Positions in mm from the plate's middle, x right, y forward.
- Job: floor of an indoor robot's box; carries a 2.2 kg battery and ties the axles to the sides.
- Meets side plates at x = ±149; end walls stand at y = ±183.
- M4 to side blocks: (±143, ±50).
- Rear axle below, up to 150 N: M4 at x = ±35 and ±110, y = −163.75 and −112.25.
- Front axle: M5 at x = ±108 and ±128, y = 138.
- Battery holders: M4 at (±38, ±92.5). Fuses: M3 at x = ±80 and ±114, y = −92.
- Motor plugs pass at (±80, ±62), through bare 16 mm holes; split grommets then close these round the leads.
- 30 m³/h of air leaves downward around (±111, 0).
- A removable rear panel has two feet, 12 wide, at x = ±60. They reach 12 in from the rear edge; their hooks drop 2.5 into the plate, 24 to 33 in.
- 50 a year, dry rooms.

The battery and its fuses stand right on this plate, so I want an insulator that stays flat. I rout it from 3 mm phenolic laminate, 298 × 364 mm. A 6 mm cutter sets the 3 mm inside corners.

The panel's feet have to find their places by feel. Each notch is 20 mm wide at the edge and narrows over 5 mm to 13 mm, which leaves 0.5 mm each side of the foot. It is 14 mm deep. The hook's slot, 18 × 16 mm, starts 8 mm further in, and that bridge is what the hook holds on to.

Air leaves through six slots, 7 × 70 mm. Together they open 2,880 mm², so 30 m³/h passes at about 2.9 m/s. They lie side by side with 6 mm of plate between them. All other holes are plain and round, cut in the same setting as the outline.

CAD program (FreeCAD, mm):

```python
"""Floor plate. Its flared notches guide the panel's feet, the slots ahead of them take their hooks, and the long slots let the fans' air out"""

import FreeCAD as App
import Part
from FreeCAD import Vector

CLEAR = {2: 2.4, 3: 3.4, 4: 4.5, 5: 5.5}
SIDES = (-1, 1)
WHEELBASE = 276
SHEET = 3
HALF = 149  # to the side plates' inner faces
FLOOR_END = 182
CUTTER_R = 3  # inside corners of routed plates
BLOCK = 12
FLOOR_BLOCKS_Y = (-50, 50)
BLOCK_X = HALF - BLOCK / 2
VENT_W = 7
OUTLETS_X, OUTLET_L = (98, 111, 124), 70  # in the floor
GROMMET_HOLE = 16
MOTOR_LEAD_X, MOTOR_LEAD_Y = 80, 62
FLOOR_GROMMETS = [(sx * MOTOR_LEAD_X, sy * MOTOR_LEAD_Y) for sy in SIDES for sx in SIDES]
BEAM_SEATS_X = (108, 128)
PIVOT_FLANGE = 3
PIVOT_END_PLAY = 0.5
LAND_W = 29
THRUST_WASHER = 2
SLEEVE_L = LAND_W + 2 * PIVOT_FLANGE + PIVOT_END_PLAY
BEARER = 12
BEARER_SCREWS_X = (-110, -35, 35, 110)
BEARER_AT = (SLEEVE_L + BEARER) / 2 + THRUST_WASHER
FOOT_U = 60
FOOT_W = 12
FOOT_NOTCH, FOOT_FLARE, FOOT_FLARE_L, FOOT_PLAY = 14, 3.5, 5, 0.5
HOOK_SLOT = (22, 38)
HOOK_SLOT_W = 18
BATTERY = (116, 150, 72)
HOLDER_PLAY = 0.5
HOLDER_SCREW_AT = 17
HOLDER_SCREW_PITCH = 76
HOLDER_Y = BATTERY[1] / 2 + HOLDER_PLAY
MAIN_FUSE_AT = (-97, -92)
CHARGE_FUSE_AT = (97, -92)
FUSE_HOLES = 34


def grid(x_pitch, y_pitch, at=(0, 0)):
    return [(at[0] + sx * x_pitch / 2, at[1] + sy * y_pitch / 2) for sy in SIDES for sx in SIDES]


def pair(x_pitch, y_pitch, at=(0, 0)):
    return [(at[0] + s * x_pitch / 2, at[1] + s * y_pitch / 2) for s in SIDES]


def both_sides(holes):
    return [(s * x, y) for s in SIDES for x, y in holes]


BEARERS_Y = [-WHEELBASE / 2 + s * BEARER_AT for s in SIDES]
BEARER_SCREWS = [(x, y) for y in BEARERS_Y for x in BEARER_SCREWS_X]
AXLE_BOLTS = both_sides([(x, WHEELBASE / 2) for x in BEAM_SEATS_X])
FLOOR_BLOCKS = both_sides([(BLOCK_X, y) for y in FLOOR_BLOCKS_Y])
FUSE_SCREWS = pair(FUSE_HOLES, 0, MAIN_FUSE_AT) + pair(FUSE_HOLES, 0, CHARGE_FUSE_AT)
HOLDER_SCREWS = grid(HOLDER_SCREW_PITCH, 2 * (HOLDER_Y + HOLDER_SCREW_AT))


def holes(places, diameter):
    """Cylinders for round holes, through the sheet."""
    return [Part.makeCylinder(diameter / 2, SHEET, Vector(x, y, 0)) for x, y in places]


def upright_edges(shape):
    return [e for e in shape.Edges if e.BoundBox.ZLength > SHEET / 2]


def rounded_box(width, length, radius, y=0):
    """Sheet-thick box with rounded corners, centred on (0, y)."""
    box = Part.makeBox(width, length, SHEET, Vector(-width / 2, y - length / 2, 0))
    return box.makeFillet(radius, upright_edges(box))


def slot(length, width):
    """Round-ended slot along y, centred on the origin."""
    r = width / 2
    s = length / 2 - r
    outline = [
        Part.LineSegment(Vector(r, -s, 0), Vector(r, s, 0)),
        Part.Arc(Vector(r, s, 0), Vector(0, s + r, 0), Vector(-r, s, 0)),
        Part.LineSegment(Vector(-r, s, 0), Vector(-r, -s, 0)),
        Part.Arc(Vector(-r, -s, 0), Vector(0, -s - r, 0), Vector(r, -s, 0)),
    ]
    wire = Part.Wire([c.toShape() for c in outline])
    return Part.Face(wire).extrude(Vector(0, 0, SHEET))


half = FOOT_W / 2 + FOOT_PLAY
right = [(half + FOOT_FLARE, 0), (half, FOOT_FLARE_L), (half, FOOT_NOTCH)]
points = right + [(-x, y) for x, y in right[::-1]]
outline = Part.makePolygon([Vector(x, y, 0) for x, y in points + points[:1]])
notch = Part.Face(outline).extrude(Vector(0, 0, SHEET))
notch = notch.makeFillet(CUTTER_R, [e for e in upright_edges(notch) if e.CenterOfMass.y > FOOT_NOTCH - 0.01])
hook_slot = rounded_box(HOOK_SLOT_W, HOOK_SLOT[1] - HOOK_SLOT[0], CUTTER_R, sum(HOOK_SLOT) / 2)

plate = rounded_box(2 * HALF, 2 * FLOOR_END, 2)
cuts = []
for x, y in pair(2 * FOOT_U, 0, (0, -FLOOR_END)):
    cuts += [notch.translated(Vector(x, y, 0)), hook_slot.translated(Vector(x, y, 0))]
outlet = slot(OUTLET_L, VENT_W)
cuts += [outlet.translated(Vector(x, y, 0)) for x, y in both_sides([(x, 0) for x in OUTLETS_X])]
cuts += holes(FLOOR_BLOCKS + BEARER_SCREWS + HOLDER_SCREWS, CLEAR[4])
cuts += holes(AXLE_BOLTS, CLEAR[5])
cuts += holes(FUSE_SCREWS, CLEAR[3])
cuts += holes(FLOOR_GROMMETS, GROMMET_HOLE)

result = plate.cut(cuts)
Part.show(result)
```
